The lower end of an exoskeleton's thigh shell is held to the leg's steel tube by this piece, 280 mm below the hip axis. The tube is 22 mm across and has a 5.1 mm hole in its rear wall, for the tip of an M5 × 12 thumb screw that fixes the height by hand. From the tube's axis, the shell offers an M5 thread 22 mm to the front, in a face 33 mm toward the wearer; an M5 × 30 cap screw is to be used. The hip drive pushes the thigh with up to 68 N m. It must fit both legs. Four are needed a year, for dry indoor use.

If this point alone passed the hip's torque to the shell, it would carry 68 / 0.28 = 243 N. That is little for aluminium, so tube and screws set the sizes. The piece is milled from 6061-T6 and painted.

A ring of 17 mm radius and 16 mm height surrounds the tube. Its bore is reamed to 22.1 mm, so that it slides on by hand. The rear wall keeps about 6 mm of M5 thread for the thumb screw, whose tip enters the tube's hole and stops the collar from sliding or turning.

An arm reaches forward and inward to the shell. Its screw hole is 22 mm long, which leaves 8 mm of the 30 mm screw for the shell's thread. But for a 0.4 mm lead-in at one end of the bore, the collar is the same above and below its middle, so it turns over for the other leg. A jig sets both cross holes.

The model, in build123d:

```python
"""Shell collar."""

from collections import namedtuple
from math import cos, radians, sin
from build123d import *

Hole = namedtuple("Hole", "at along d depth kind sink turn", defaults=("drill", 0, 0))  # kind: drill, flat, seat, slot, ream, blind ream, tap or blind tap
Y = (0, 1, 0)
BACK_X = (-1, 0, 0)
BACK_Z = (0, 0, -1)
PITCH = {2.5: 0.45, 3: 0.5, 4: 0.7, 5: 0.8, 6: 1, 20: 1}
CLEAR = {2.5: 2.9, 3: 3.4, 4: 4.5, 5: 5.5, 6: 6.6}
LEAD_IN = 0.4
SLOT_ROOM = 0.6  # a dowel's slot is so much longer than wide


def polar(r, angle, about=(0, 0)):
    return about[0] + r * cos(radians(angle)), about[1] + r * sin(radians(angle))


def mouth(hole):
    """The diameter of a hole's countersink or lead-in, if it has one."""
    return hole.sink or (hole.d + 2 * LEAD_IN if hole.kind in ("ream", "blind ream", "seat") and hole.d >= 6 else 0)


def down(spots, z, *hole):
    return [Hole((x, y, z), BACK_Z, *hole) for x, y in spots]


TUBE_SEAT = 22.1
COLLAR_T = 16
COLLAR_R = 17
COLLAR_SCREW_X = -22
COLLAR_ARM_O = (-33, -11)
COLLAR_HOLES = [*down([(0, 0)], COLLAR_T / 2, TUBE_SEAT, COLLAR_T, "ream"), Hole((COLLAR_R, 0, 0), BACK_X, 5, 7, "tap"),
                Hole((COLLAR_SCREW_X, COLLAR_ARM_O[0], 0), Y, CLEAR[5], COLLAR_ARM_O[1] - COLLAR_ARM_O[0])]
STANDING = (Align.CENTER, Align.CENTER, Align.MIN)


def drill(holes):
    for h in holes:
        if h.kind == "slot":
            with BuildSketch(Plane(h.at, x_dir=(*polar(1, h.turn), 0), z_dir=h.along)) as oblong:
                SlotCenterToCenter(SLOT_ROOM, h.d)
            extrude(oblong.sketch, h.depth, dir=h.along, mode=Mode.SUBTRACT)
            continue
        with Locations(Plane(h.at, z_dir=h.along).location):
            Cylinder(h.d / 2, h.depth, align=STANDING, mode=Mode.SUBTRACT)
            if h.kind == "blind tap":
                Cylinder((h.d - PITCH[h.d]) / 2, h.depth + 3 * PITCH[h.d], align=STANDING, mode=Mode.SUBTRACT)
            if h.kind == "blind ream":
                Cylinder(h.d / 2 - 0.1, h.depth + 1, align=STANDING, mode=Mode.SUBTRACT)
            if mouth(h):
                Cone(mouth(h) / 2, h.d / 2, (mouth(h) - h.d) / 2, align=STANDING, mode=Mode.SUBTRACT)


def outline(points, mode=Mode.ADD):
    area = sum(a[0] * b[1] - b[0] * a[1] for a, b in zip(points, [*points[1:], points[0]]))
    Polygon(*(points if area > 0 else points[::-1]), align=None, mode=mode)


def blend(sketch, inside, outside=0):
    """Rounds the inside corners of a sketch's outline, and then the outside ones."""
    for r, hollow in ((inside, True), (outside, False)):
        face, picked = sketch.sketch_local.faces()[0], []
        edges = face.outer_wire().edges()
        for v in face.outer_wire().vertices():
            a, b = [(e % t) * (1 - 2 * t) for e in edges for t in (0, 1) if ((e @ t) - Vector(v)).length < 1e-4]
            if (a + b).length > 0.05 and face.is_inside(Vector(v) + (a + b).normalized() * 0.05) != hollow:
                picked.append(v)
        if r and picked:
            fillet(picked, r)


with BuildPart() as collar:
    with BuildSketch() as top:
        Circle(COLLAR_R)
        outline([(COLLAR_SCREW_X - 7, COLLAR_ARM_O[1]), (COLLAR_SCREW_X - 7, COLLAR_ARM_O[0]), (COLLAR_SCREW_X + 9, COLLAR_ARM_O[0]), (10, COLLAR_ARM_O[1])])
        blend(top, 2.2, 1)
    extrude(amount=COLLAR_T / 2, both=True)
    drill(COLLAR_HOLES)

result = collar.part
```
